A welding robot's carriage is driven along its floor bed by a pinion on a 30 x 30 mm rack. This part carries the rack on the side of a bed beam. Take the middle of the 1,520 mm beam and the rack's underside as datum.

- **Beam:** its milled side is flat, with eight M8 threads at 190 mm pitch, the first pair 95 mm either side of the middle, all 19 mm below the datum. The wall there is 10 mm thick.
- **Rack:** its back lies against the beam. It has twelve 9 mm holes from above, at 126.67 mm pitch about the middle and 9.5 mm from its back. Its screws reach 9 mm below its underside.
- **Load:** the pinion pushes along the rack with up to 6,800 N.
- **Room:** a guard passes 33 mm out from the beam.

Beams butt end to end, and three in a row carry rack. We need 900 a year.

The part is a straight shelf with holes, so I take bright flat bar, 38.1 x 19.05 mm in S235. Its drawn faces are good enough for the rack to lie on, and only sawing, drilling, tapping and painting remain.

At 19 mm it stands well inside the guard's path, and its middle falls on the rack's hole line. The rack screws go into M8 threads 13 mm deep, which take the 9 mm of screw with room to spare. The eight 9 mm cross holes lie at half height. They are at least 31 mm along from any rack thread, so none meet.

The push goes to the beam by friction. Eight M8 screws at about 16 kN each hold 8 × 16 × 0.15 = 19 kN, against 6.8. That needs bare steel: the screws stretch by only about 0.06 mm, and paint that creeps would slacken them. So the ledge's back, its top and the spots under the screw heads are masked when it is painted.

I cut it to 1,518 mm. That leaves 1 mm at each end, so neighbouring ledges never touch and cannot hold the beams apart.

The part in FreeCAD (millimetres):

```python
"""Rack ledge. X is measured from the beam's middle, Y from the bed's centre line and Z from the floor: the rack's underside is at
z = 119 and the beam's milled side at y = 261.7, with the ledge on its -Y side."""

import math
import FreeCAD as App
import Part
from FreeCAD import Vector

SKIM = 2.5  # is milled off the seats of rolled tube, channel and plate
PITCH = {3: 0.5, 4: 0.7, 5: 0.8, 6: 1, 8: 1.25, 10: 1.5, 12: 1.75, 16: 2}
TAP_DRILL = {3: 2.5, 4: 3.3, 5: 4.2, 6: 5, 8: 6.8, 10: 8.5, 12: 10.2, 16: 14}
CLEAR = {3: 3.4, 4: 4.5, 5: 5.5, 6: 6.6, 8: 9, 10: 11, 12: 13.5, 16: 18}
DRILL_POINT = 140
MODULE = 1520
GAUGE = 620
BEAM_W = 101.6
BEAM_IN = GAUGE / 2 - BEAM_W / 2 + SKIM
RACK = 30
RACK_Z = 134
RACK_HOLES = 12
LEDGE_W, LEDGE_H, LEDGE_HOLES = 19.05, 38.1, 8


def block(x0, x1, y0, y1, z0, z1):
    return Part.makeBox(x1 - x0, y1 - y0, z1 - z0, Vector(x0, y0, z0))


def turned(profile, spot=(0, 0)):
    """A body of revolution from a closed profile of (radius, level)."""
    points = [Vector(spot[0] + r, spot[1], level) for r, level in profile]
    face = Part.Face(Part.makePolygon(points + points[:1]))
    return face.revolve(Vector(spot[0], spot[1], 0), Vector(0, 0, 1), 360)


def tap(size, spot, top, bottom):
    """A blind tapped hole, cut down from top, with its thread ending at bottom."""
    r, core = size / 2, TAP_DRILL[size] / 2
    drilled_to = bottom - 3 * PITCH[size]
    tip = drilled_to - core / math.tan(math.radians(DRILL_POINT / 2))
    return turned([(0, top), (r, top), (r, bottom), (core, bottom), (core, drilled_to), (0, tip)], spot)


def along_module(pitch):
    return [pitch * (k + 0.5) - MODULE / 2 for k in range(round(MODULE / pitch))]


LEDGE_TOP = RACK_Z - RACK / 2
LEDGE_SCREWS = [(x, LEDGE_TOP - LEDGE_H / 2) for x in along_module(MODULE / LEDGE_HOLES)]

# beam screws
cuts = [Part.makeCylinder(CLEAR[8] / 2, LEDGE_W + 2, Vector(x, BEAM_IN - LEDGE_W - 1, z), Vector(0, 1, 0)) for x, z in LEDGE_SCREWS]
# rack screws
cuts += [tap(8, (x, BEAM_IN - LEDGE_W / 2), LEDGE_TOP, LEDGE_TOP - 13) for x in along_module(MODULE / RACK_HOLES)]

piece = block(1 - MODULE / 2, MODULE / 2 - 1, BEAM_IN - LEDGE_W, BEAM_IN, LEDGE_TOP - LEDGE_H, LEDGE_TOP)

result = piece.cut(cuts)
Part.show(result)
```
